On top of a post at a robot's wrist, a 46 mm conduit passes upright through plastic bushes. A bracket that leads the conduit onward swivels on the upper bush.

We want one block, used three times per robot: two stacked on the post, then a 10 mm gap for the bracket, then the third. From the post's centre, the conduit's axis lies 74 mm forward. Two M8 threads in the post's head lie at -5 and 28 mm on the same line, and long screws clamp the whole stack.

The bushes are 55 mm outside. One is pressed in from below and one from above, each 48 mm deep, and they must not meet. When the arm folds, another arm passes behind: stay within 20 mm behind the post's centre, and no wider than 40 mm there. The conduit pulls sideways with about 100 N. 900 a year.

The height follows from the bushes. Three blocks and the 10 mm gap must hold 2 x 48 mm, so each block needs at least 28.7 mm. I take 31, which leaves 7 mm between the bushes.

Seen from above, the block is a 72 mm round eye about the conduit that narrows to 32 mm at the back, 18 mm behind the post's centre. That keeps it inside the space the folding arm leaves. Round the 55 mm bore the wall is 8.5 mm, ample for 100 N and a light press fit.

The bore has a lead-in at both ends, so the same block takes a bush from either side. Two 9 mm holes pass the screws.

Milled from 6061-T6 block in two set-ups, it needs no tooling, and its faces are flat enough to stack.

The model, in FreeCAD:

```python
"""Hose guide."""

import math
import FreeCAD as App
import Part
from FreeCAD import Vector

LEAD_IN = 0.5
CLEARANCE = {3: 3.4, 4: 4.5, 5: 5.5, 6: 6.6, 8: 9.0, 10: 11.0, 12: 13.5, 16: 17.5, 20: 22.0}
HOSE_OUT = 74
GUIDE_W, GUIDE_H, GUIDE_BACK, GUIDE_SCREWS = 72, 31, 18, [(-5, 0), (28, 0)]
GUIDE_BACK_W = 32  # a guide narrows toward its back, which passes the lower arm when the elbow is folded
GUIDE_BORE = 55
BACK_CORNER = 10


def polar(radius, angle):
    return Vector(radius * math.cos(math.radians(angle)), radius * math.sin(math.radians(angle)), 0)


def flipped(p):
    """The point on the other side of the x axis."""
    return Vector(p.x, -p.y, p.z)


def bore(d, depth, lead=LEAD_IN):
    """A through bore about z with a lead-in at both ends."""
    r = d / 2
    profile = Part.makePolygon([
        Vector(0, 0, 0),
        Vector(r + lead, 0, 0),
        Vector(r, 0, lead),
        Vector(r, 0, depth - lead),
        Vector(r + lead, 0, depth),
        Vector(0, 0, depth),
        Vector(0, 0, 0),
    ])
    return Part.Face(profile).revolve(Vector(0, 0, 0), Vector(0, 0, 1), 360)


def guide_outline():
    corner = Vector(-GUIDE_BACK, -GUIDE_BACK_W / 2, 0)
    centre = Vector(HOSE_OUT, 0, 0)
    span = centre - corner

    # the lower side runs from the back corner, tangent to the round front
    heading = math.degrees(math.atan2(span.y, span.x) - math.asin(GUIDE_W / 2 / span.Length))
    front = centre + polar(GUIDE_W / 2, heading - 90)

    # rounded back corner
    back = BACK_CORNER * math.tan(math.radians((heading + 90) / 2))
    start = corner + Vector(0, back, 0)
    end = corner + polar(back, heading)
    middle = start + Vector(BACK_CORNER, 0, 0) + polar(BACK_CORNER, 225 + heading / 2)

    return Part.Face(Part.Wire([
        Part.LineSegment(flipped(start), start).toShape(),
        Part.Arc(start, middle, end).toShape(),
        Part.LineSegment(end, front).toShape(),
        Part.Arc(front, centre + Vector(GUIDE_W / 2, 0, 0), flipped(front)).toShape(),
        Part.LineSegment(flipped(front), flipped(end)).toShape(),
        Part.Arc(flipped(end), flipped(middle), flipped(start)).toShape(),
    ]))


guide = guide_outline().extrude(Vector(0, 0, GUIDE_H))
guide = guide.cut(bore(GUIDE_BORE, GUIDE_H).translated(Vector(HOSE_OUT, 0, 0)))
for x, y in GUIDE_SCREWS:
    guide = guide.cut(Part.makeCylinder(CLEARANCE[8] / 2, GUIDE_H, Vector(x, y, 0)))

result = guide
Part.show(result)
```
